- Carries a status light from the rear of a drive carrier to its front panel.
- Datum: x right from the drive's centre line, y rearwards from a plane 1 mm ahead of the panel's face, z up from the carrier's bottom.
- Source: a backplane LED facing forwards at x 36.25, z 9.2. The pipe's rear end is flush with the rail's end at y 116.
- Rail groove from y 15.6 to 116: 1.4 mm high, centred on z 9.2, from x 35.43 to 37.08, open towards the drive. Once the pipe is in, a steel liner 0.5 mm thick closes that side at x 35.43. A notch at y 20, 2.7 mm long, reaches up to z 10.9.
- Window in the panel: 1.9 mm wide and 2.8 high, centred on x 36.25, z 10.9, from y 1 to 4.
- Free room between window and groove: x 35.3 to 37.2, z 2.4 to 12.6, less a second light pipe that reaches up to z 7.3. At y 15.5 the pipe passes a thin steel shield through a hole from x 35.15 to 37.35, z 8.3 to 12.3.
- The light should fill most of the window. Nobody adjusts or glues it.
- 300,000 a year.

Source and window are 1.7 mm apart in height and over 110 mm apart in length, so the light needs a solid guide. Clear PC holds light by total reflection: its critical angle is arcsin(1 / 1.59), about 39 degrees. The cavity is polished, since rough walls would scatter light out.

The section is 1.4 mm wide and 1.2 high along the groove, with 0.1 mm of play above and below. Between y 15.5 and 4 it rises to the window and grows to 2.3 mm high. The curve is tangent to both straight ends, so there is no kink where light would escape. Brightness is still to be tested.

The front face stands at y 1, flush with the panel, with 0.25 mm clear all round. A lug 2.5 mm long and 1 mm high drops into the groove's notch and fixes the pipe lengthwise without glue. The liner keeps it in the groove.

CAD program (FreeCAD, mm):

```python
"""Upper light pipe.

x = 0 is the middle of the pipe's width, 36.25 right of the drive's centre line; y and z are as in the brief.
"""

import FreeCAD as App
import Part
from FreeCAD import Vector

HEIGHT = 15
FACE = 1
PARTING = 4
BACK = 15.5
MID = HEIGHT / 2
LAMP_Z = 3.4
SHIELD_T = 0.08
RAIL_Y = (BACK + SHIELD_T, 116)
PIPE_W, PIPE_H, PIPE_FACE, PIPE_Z = 1.4, 1.2, 2.3, (6.7, 9.2)
LUG_Y = 20
LUG = (2.5, 1)
side = 1

window, groove = MID + side * LAMP_Z, PIPE_Z[side > 0]
front_low, front_high = window - PIPE_FACE / 2, window + PIPE_FACE / 2
rear_low, rear_high = groove - PIPE_H / 2, groove + PIPE_H / 2

front = Part.makePolygon([
    Vector(0, PARTING, front_high),
    Vector(0, FACE, front_high),
    Vector(0, FACE, front_low),
    Vector(0, PARTING, front_low),
])
lower = Part.BSplineCurve()
lower.interpolate(
    Points=[Vector(0, PARTING, front_low), Vector(0, BACK, rear_low)],
    InitialTangent=Vector(0, 1, 0),
    FinalTangent=Vector(0, 1, 0),
)
rear = Part.makePolygon([
    Vector(0, BACK, rear_low),
    Vector(0, RAIL_Y[1], rear_low),
    Vector(0, RAIL_Y[1], rear_high),
    Vector(0, BACK, rear_high),
])
upper = Part.BSplineCurve()
upper.interpolate(
    Points=[Vector(0, BACK, rear_high), Vector(0, PARTING, front_high)],
    InitialTangent=Vector(0, -1, 0),
    FinalTangent=Vector(0, -1, 0),
)
profile = Part.Wire([front, lower.toShape(), rear, upper.toShape()])

lug = Part.makeBox(
    PIPE_W / 2,
    LUG[0],
    PIPE_H + LUG[1],
    Vector(0, LUG_Y - LUG[0] / 2, groove + side * LUG[1] / 2 - (PIPE_H + LUG[1]) / 2),
)
half = Part.Face(profile).extrude(Vector(PIPE_W / 2, 0, 0)).fuse(lug)
pipe = half.fuse(half.mirror(Vector(0, 0, 0), Vector(1, 0, 0))).removeSplitter()

result = pipe
Part.show(result)
```
